- A wide hook-and-loop band holds a patient's thigh in a walking trainer. Its free end needs a guide that keeps it lying on the layer below.
- The band is 104 wide and 2 thick. Two layers pass through, 2.1 from middle to middle.
- The guide is caught in a sewn loop on the band.
- The hook and loop carries the pull. The guide sees only about 10 N when someone lifts the free end.
- It sits at the inner side of the thigh, near the other leg, so it must stay within 8 of the band on each side and have no sharp outer corners.
- 200 a year, in dry rooms.

This is a closed loop with no load beyond handling. At 200 a year it is printed in solid ABS, without a mould.

The opening is 106 × 5 mm, which leaves 2 mm of play across the band's width and 1 mm in the depth of its two layers. An opening of 104 × 4.1 mm would leave none across the width and 0.1 mm in the depth, so the band would bind and curl when its free end is drawn through. The outside is 114 mm wide and stands 5 mm past the band on each side, within the 8 mm allowed. The long walls are 2.2 mm thick, so the loop is only 9.4 mm deep overall. The short ends are 4 mm, and the four outer corners that run along the band have a radius of 2 mm. That radius alone would leave the outer edges round both open ends square, and the other leg can brush against them at each step. So they have a 1 mm chamfer.

The long span decides the length along the band. With 24 mm, a wall held at both ends gives way by about 1.5 mm under 10 N; half the length would double that.

It is printed standing on its open end, so each layer is a complete ring. Lifting the band then pulls along the printed lines and does not part the layers, and neither the opening nor the sloping chamfer at the foot needs support.

CAD program (build123d, mm):

```python
"""Thigh strap keeper."""

from build123d import *

STRAP_T = 2
THIGH_CUFF_H = 104
CUT = Mode.SUBTRACT


def oblong(x0, x1, y0, y1, radius=0):
    with BuildSketch() as sketch:
        with Locations(((x0 + x1) / 2, (y0 + y1) / 2)):
            RectangleRounded(abs(x1 - x0), abs(y1 - y0), radius) if radius else Rectangle(abs(x1 - x0), abs(y1 - y0))
    return sketch.sketch


def slab(sketch, z0, z1, mode=Mode.ADD, plane=Plane.XY):
    """Extrudes a sketch between two heights."""
    return extrude(plane.offset(z0) * sketch, amount=z1 - z0, dir=plane.z_dir, mode=mode)


LAP = STRAP_T + 0.1  # from layer to layer, where hook and loop closes
height = THIGH_CUFF_H + 2  # play across the band's width
length = 24

half = (STRAP_T + LAP + 0.9) / 2  # both layers, with play to slide
with BuildPart() as loop:
    slab(oblong(-half - 2.2, half + 2.2, -height / 2 - 4, height / 2 + 4, 2), -length / 2, length / 2)
    for end in (0, -1):  # the other leg brushes past both open ends
        chamfer(loop.edges().group_by(Axis.Z)[end], 1)
    slab(oblong(-half, half, -height / 2, height / 2), -length / 2, length / 2, CUT)

result = loop.part
```
